On the right side of a walking rig, the inner bearing of a crank shaft hangs below a pelvis beam. This part holds it.

Datum: crank axis, x to the rear, z up.
- Bearing 12 × 28 × 8 mm. It comes already fixed on its shaft and goes in by hand from the outer side. Load up to 1600 N, mostly horizontal.
- The side beam lies on the outer face from z = 46 to 81, with M5 threads at x = −41 and 0, z = 55 and 72. A step in the beam stands at x = −55.
- The rear beam's end bears on the inner face, with M5 threads at x = 32.5, z = 55 and 72. Its screws go in from the outer side, under the side beam.
- An 8 × 32 mm foot for the outboard bearing stands on the outer face at z = −34: M4 threads at x = ±5, 3 mm dowels at ±12.
- The crank sweeps a 41 mm radius, 1 mm off the inner face.
- 10 a year.

A flat plate joins all four neighbours, so it is laser-cut from 10 mm S235. The thickness is the bearing's 8 mm plus a 2 mm lip. The lip's bore is 25.4 mm, so it touches the outer ring only. The seat is H7, because the bearing arrives on its shaft and must slide in.

Screw heads decide the holes. The crank passes 1 mm away, so the foot's M4 heads sink into 4.5 mm counterbores on the inner face. The side beam covers the rear beam's screws, so those are countersunk from the outer face.

One hole shapes the front edge. A straight slope from the top front corner to the one at x = −19 would pass 1.6 mm from the centre of the 5.5 mm hole at x = −41, z = 55, so the hole would break out by 1.1 mm and the screw's head would overhang. The outline therefore runs straight down to a corner at x = −54, z = 46, and slopes from there. That leaves 10 mm beside the hole, and 1 mm to the step in the beam.

A window between seat and beam leaves two legs. The front one is about 17 mm wide at its narrowest. With half of 1600 N on half the window's 21 mm height, it takes 8.4 N m on 482 mm³, or 17 MPa.

Seat and reamed dowel holes are made in one set-up, so the outboard bearing lines up.

CAD program (CadQuery, mm):

```python
"""Right hanger, drawn flat from the crank axis: x to the rear, y up (the brief's z).
The inner face lies on z = 0 and the outer face on z = -10."""

import cadquery as cq

PIN_D = 3
LEAD_IN = 0.4
CORNER_R = 1
CLEAR = {3: 3.2, 4: 4.3, 5: 5.5, 6: 6.6, 8: 9}
SINK = {5: 11.2}  # heads of ISO 10642
COUNTERBORE = {4: (8, 4.5)}  # for heads of ISO 4762: diameter, depth
BEARINGS = {  # bore, outside, width, diameter of the inner ring
    "630/8": (8, 22, 11, 12.5), "625": (5, 16, 5, 8.5), "686": (6, 13, 5, 8.2), "688": (8, 16, 5, 10.6),
    "6801": (12, 21, 5, 14.9), "6802": (15, 24, 5, 17.9), "6901": (12, 24, 6, 15.8), "6001": (12, 28, 8, 17.1),
}
LIP = 2.6  # a seat's lip is this much narrower than the seat and touches the outer ring only
DRIVE_X = 211
BEAM, BEAM_FRONT, BEAM_L, BEAM_UP = 35, -19, 280, 46
BEAM_TOP, BEAM_REAR = BEAM_UP + BEAM, BEAM_FRONT + BEAM_L
PLATE_T = 8
HANGER_T = 10
REAR_X = BEAM_REAR - BEAM / 2  # middle of the rear beam; this and DRIVE_X, the crank axis, are counted from the hip axis
CRANK_FOOT_TOP = -30
CRANK_FOOT_SCREWS, CRANK_FOOT_DOWELS = (-5, 5), (-12, 12)
CRANK_FOOT_MID = CRANK_FOOT_TOP - PLATE_T / 2
HANGER = [(-54, BEAM_TOP), (-54, BEAM_UP), (-19, 0), (-16, -41), (16, -41), (44, 10), (44, BEAM_TOP)]  # from the crank axis; upright in front of the screws, down to the beam's underside
HANGER_WINDOW = [(-24, 41), (-13, 20), (13, 20), (27, 41)]
SCREW_ROWS = (55, 72)  # heights of the hanger's screws
HANGER_SCREWS = [(x, up) for x in (-41, 0) for up in SCREW_ROWS]
REAR_BEAM_SCREWS = [(REAR_X - DRIVE_X, up) for up in SCREW_ROWS]


def outline(points, thickness, radius=CORNER_R):
    """A polygonal plate with rounded corners."""
    return cq.Workplane("XY").polyline(points).close().extrude(thickness).edges("|Z").fillet(radius)


def bearing_seat(number, thickness):
    """A seat with its lead-in, as deep as the bearing is wide, and the bore of the lip under it.
    It is H7: the bearing comes pressed on its shaft and is pushed in by hand."""
    _, outside, width, _ = BEARINGS[number]
    seat, lip = outside / 2, (outside - LIP) / 2
    return (
        cq.Workplane("XZ")
        .polyline([(0, 0), (seat + LEAD_IN, 0), (seat, -LEAD_IN), (seat, -width), (lip, -width), (lip, -thickness), (0, -thickness)])
        .close()
        .revolve(360, (0, 0, 0), (0, 1, 0))
    )


def make_left_hanger():
    outer = cq.Workplane("XY", origin=(0, 0, HANGER_T))
    inner = cq.Workplane(cq.Plane(origin=(0, 0, 0), xDir=(1, 0, 0), normal=(0, 0, -1)))  # its y points down
    return (
        outline(HANGER, HANGER_T)
        .cut(outline(HANGER_WINDOW, HANGER_T, 3 * CORNER_R))
        .cut(bearing_seat("6001", HANGER_T).translate((0, 0, HANGER_T)))
        .copyWorkplane(outer)
        .pushPoints(HANGER_SCREWS)
        .hole(CLEAR[5])
        .copyWorkplane(outer)
        .pushPoints(REAR_BEAM_SCREWS)
        .cskHole(CLEAR[5], SINK[5], 90)
        .copyWorkplane(inner)
        .pushPoints([(x, -CRANK_FOOT_MID) for x in CRANK_FOOT_SCREWS])
        .cboreHole(CLEAR[4], *COUNTERBORE[4])
        .copyWorkplane(outer)
        .pushPoints([(x, CRANK_FOOT_MID) for x in CRANK_FOOT_DOWELS])
        .cskHole(PIN_D, PIN_D + 2 * LEAD_IN, 90)
    )


result = make_left_hanger().mirror("XY")
```
